An unmanned helicopter's tail boom is held at two places. This part is the rear one, and it also ties the chassis sides together at the tail. Heights are from the boom's axis, depths forward from the part's rear face.

- Boom: 30 mm tube, passing right through, with the tail motor's leads inside. It must be gripped, and locked against sliding and turning.
- Sides: two flat inner faces, 72 mm apart. M4 countersunk screws, 20 mm long, come through the walls at heights -41, -15 and +6, at depth 5. The walls are 12 mm thick at the lowest screw and 11.2 mm at the others.
- Top: at height 65 it closes the tail, up to a sloping plate 9 mm forward.
- Room: the sides reach from height -51 to 65; depth up to 30 mm.
- Load: 320 N sideways from the boom, 710 N for seconds.
- All boom fasteners must be reached from below.
- Outdoors. 150 a year.

The part has to clamp a tube and brace two walls, so it is a ring hung on a bar between them. At 150 a year it is milled from 6061-T6, 10 mm deep.

The ring has a 2.5 mm wall. A 3.5 mm slit under the bar frees its lower half as a jaw, and an M3 screw from below, 20 mm off centre, draws it shut. Friction alone shouldn't hold a tail, so an M3 x 40 bolt also passes up through the tube into a boss, with 8 mm of thread above the tube. The tail motor's leads pass this bolt inside the tube and could be pierced by it or chafe on its thread, so they are drawn in after it, in a tough braided sleeve, and drawn out before it is refitted.

The bar is 9 mm high and lies on the upper side screws, so the sideways load goes straight into the walls. The lower screws get pads 9 mm thick. A web of only 2.5 mm joins these places, and its upper part is a window. The top rim is 9 mm deep, to meet the sloping plate.

The part in FreeCAD (millimetres):

```python
"""Boom bulkhead. The boom's rear clamp: x across, y the height, z forward from its rear face. The boom's axis is at y = 97."""

import math
import FreeCAD as App
import Part
from FreeCAD import Vector

CLEAR = {2.5: 2.9, 3: 3.4, 4: 4.5, 6: 6.6}  # clearance holes, ISO 273
PITCH = {2.5: 0.45, 3: 0.5, 4: 0.7, 5: 0.8, 6: 1}  # coarse threads
LEAD_IN = 0.4
TIGHT_CORNER = 1.7
INNER = 36  # from the middle to each side's inner face
FIN_TOP = (-284, 162)
BOOM_SCREW_ZS = (56, 82, 103)
BOOM_D, BOOM_WALL, BOOM_Z = 30, 2.5, 97
BULKHEAD_T, PAD_H = 10, 9
BOOM_BAR = (BOOM_SCREW_ZS[2] - PAD_H / 2, BOOM_SCREW_ZS[2] + PAD_H / 2)  # the ring hangs on this bar; its lower half is the jaw
LEG_Y, SLIT, JAW_Z, PINCH_Y = 27, 3.5, 89, 20
CROSS_BOLT_Z, CROSS_BOLT_L = 80, 40
X, Y, Z = Vector(1, 0, 0), Vector(0, 1, 0), Vector(0, 0, 1)


def tan(degrees):
    return math.tan(math.radians(degrees))


def outline(points, radius=0):
    """A polygon with rounded corners; a third number in a point is that corner's own radius."""
    corners = []
    for before, p, after in zip(points[-1:] + points[:-1], points, points[1:] + points[:1]):
        at = Vector(p[0], p[1], 0)
        r = p[2] if len(p) > 2 else radius
        if not r:
            corners.append([at])
            continue
        a = (Vector(before[0], before[1], 0) - at).normalize()
        b = (Vector(after[0], after[1], 0) - at).normalize()
        half = a.getAngle(b) / 2
        reach = r / math.tan(half)
        middle = (a + b).normalize() * (r / math.sin(half) - r)
        corners.append([at + a * reach, at + middle, at + b * reach])
    edges = []
    for corner, following in zip(corners, corners[1:] + corners[:1]):
        if len(corner) == 3:
            edges.append(Part.Arc(*corner).toShape())
        edges.append(Part.LineSegment(corner[-1], following[0]).toShape())
    return Part.Face(Part.Wire(edges))


def block(x0, x1, y0, y1, height=BULKHEAD_T):
    """A box that stands on the rear face."""
    return Part.makeBox(x1 - x0, y1 - y0, height, Vector(x0, y0, 0))


def both_ends(points):
    """Points at +x, closed by their mirror image."""
    return points + [(-p[0], *p[1:]) for p in reversed(points)]


def bore(at, way, d, depth):
    """A flat-ended hole from a point on a face."""
    return Part.makeCylinder(d / 2, depth, Vector(*at), way)


def tapped(at, way, size, depth):
    """A blind thread, and the tap drill's hole beyond it."""
    core, end = (size - PITCH[size]) / 2, depth + 2 * PITCH[size]
    thread = bore(at, way, size, depth)
    drilled = bore(at, way, 2 * core, end)
    tip = Part.makeCone(core, 0, core / tan(59), Vector(*at) + way * end, way)
    return thread.multiFuse([drilled, tip])


def boom_ring(*more):
    """The ring round the boom, with the block that its pinch screw draws together."""
    outer = BOOM_D / 2 + BOOM_WALL
    ring = Part.makeCylinder(outer, BULKHEAD_T, Vector(0, BOOM_Z, 0))
    ring = ring.multiFuse([block(0, LEG_Y - SLIT, JAW_Z, BOOM_BAR[1]), *more]).removeSplitter()
    # the inside corners where flat sides run into the ring
    corners = [
        e for e in ring.Edges
        if e.BoundBox.ZLength > BULKHEAD_T / 2
        and abs(math.hypot(e.CenterOfMass.x, e.CenterOfMass.y - BOOM_Z) - outer) < 1e-3
    ]
    return ring.makeFillet(TIGHT_CORNER, corners)


top, web, middle, boss = FIN_TOP[1], 2.5, BULKHEAD_T / 2, CROSS_BOLT_Z + CROSS_BOLT_L
foot = BOOM_SCREW_ZS[0] - PAD_H / 2

bulkhead = outline(both_ends([(LEG_Y, BOOM_BAR[0], TIGHT_CORNER), (LEG_Y, foot), (INNER, foot), (INNER, top)])).extrude(Z * web)
opening = outline(both_ends([(3.5, boss, 0), (3.5, 116, 3), (30, 116), (30, top - 6)]), 6)
bulkhead = bulkhead.cut(opening.extrude(Z * web))

solids = [block(-INNER, INNER, top - 3, top, BULKHEAD_T - 1)]
for z in BOOM_SCREW_ZS[:2]:
    solids.append(block(-INNER, -LEG_Y, z - PAD_H / 2, z + PAD_H / 2))
    solids.append(block(LEG_Y, INNER, z - PAD_H / 2, z + PAD_H / 2))
solids.append(boom_ring(block(-INNER, INNER, *BOOM_BAR), block(-3.5, 3.5, BOOM_Z, boss)))
bulkhead = bulkhead.multiFuse(solids).removeSplitter()

cuts = [
    block(-10, 10, CROSS_BOLT_Z - 2, CROSS_BOLT_Z),  # the cross bolt's seat
    bore((0, BOOM_Z, 0), Z, BOOM_D, BULKHEAD_T),
    Part.makeCone(BOOM_D / 2 + LEAD_IN, BOOM_D / 2, LEAD_IN, Vector(0, BOOM_Z, 0)),
    # frees the jaw, and makes the pinch screw's holes
    block(0, LEG_Y - SLIT, BOOM_BAR[0] - SLIT, BOOM_BAR[0]),
    bore((PINCH_Y, JAW_Z, middle), Y, CLEAR[3], BOOM_BAR[0] - JAW_Z),
    bore((PINCH_Y, BOOM_BAR[0], middle), Y, 3, PAD_H),
    bore((0, BOOM_Z, middle), -Y, CLEAR[3], BOOM_D),
    bore((0, BOOM_Z, middle), Y, 3, boss - BOOM_Z),
]
for side in (-1, 1):
    for z in BOOM_SCREW_ZS[:2]:
        cuts.append(bore((side * INNER, z, middle), X * -side, 4, INNER - LEG_Y))
    cuts.append(tapped((side * INNER, BOOM_SCREW_ZS[2], middle), X * -side, 4, 10))
for tool in cuts:
    bulkhead = bulkhead.cut(tool)

result = bulkhead.removeSplitter()
Part.show(result)
```
